We need the panel that closes the underside of a small four-wheel robot car and guards its motors, 3,000 a year.

Datum: the car's middle, x across, y along.
- Two posts with M3 threads end on the panel's top at (0, ±33.6).
- Four bracket legs stand on its top, at |x| 33.5 to 37.3 and |y| 30.4 to 44.4. Each should find at least part of its foot supported.
- The wheels' inner faces are at x = ±40.1 and turn.
- The panel's top is 21.2 mm above the floor, and 10 mm must stay clear below everything.

If the car grounds on an obstacle while a child leans on it, the panel takes 25 N midway between the posts. Indoor use, dust, scraping on mat edges. Some free holes for pupils' own additions are welcome.

A flat panel does the whole job, so I drill and rout it from 1.6 mm FR4, which needs no tool of its own.

Between the posts it is a beam of 67.2 mm. Across the middle, three holes leave 63.6 mm of width, a modulus of 27 mm³. So 25 N gives 25 x 67.2 / 4 / 27 = 16 MPa, far below what FR4 carries.

The width of 73.2 mm leaves 3.5 mm to each wheel and still supports 3.1 mm of each leg's 3.8 mm thickness. The length of 74.5 mm puts the edge 3.65 mm beyond the post centres, which leaves 2 mm of board outside the holes, and catches the inner 6.9 mm of each leg.

All five holes are 3.2 mm, for M3 screws. Two take the posts. The one in the middle and the two at x = ±26.1 are free for additions. With the screw heads below it, the panel stays about 17 mm above the floor.

The part in FreeCAD (millimetres):

```python
"""Lower deck."""

import FreeCAD as App
import Part
from FreeCAD import Vector

BOARD_T = 1.6
BOARD_HOLE = 3.2
PANEL_W, PANEL_L = 73.2, 74.5
PANEL_HOLE_X, PANEL_HOLE_Y = 26.1, 33.6
PANEL_HOLES = [(0, 0), (PANEL_HOLE_X, 0), (-PANEL_HOLE_X, 0), (0, PANEL_HOLE_Y), (0, -PANEL_HOLE_Y)]

bare = Part.makeBox(PANEL_W, PANEL_L, BOARD_T, Vector(-PANEL_W / 2, -PANEL_L / 2, 0))
for x, y in PANEL_HOLES:
    bare = bare.cut(Part.makeCylinder(BOARD_HOLE / 2, BOARD_T + 2, Vector(x, y, -1)))

result = bare
Part.show(result)
```
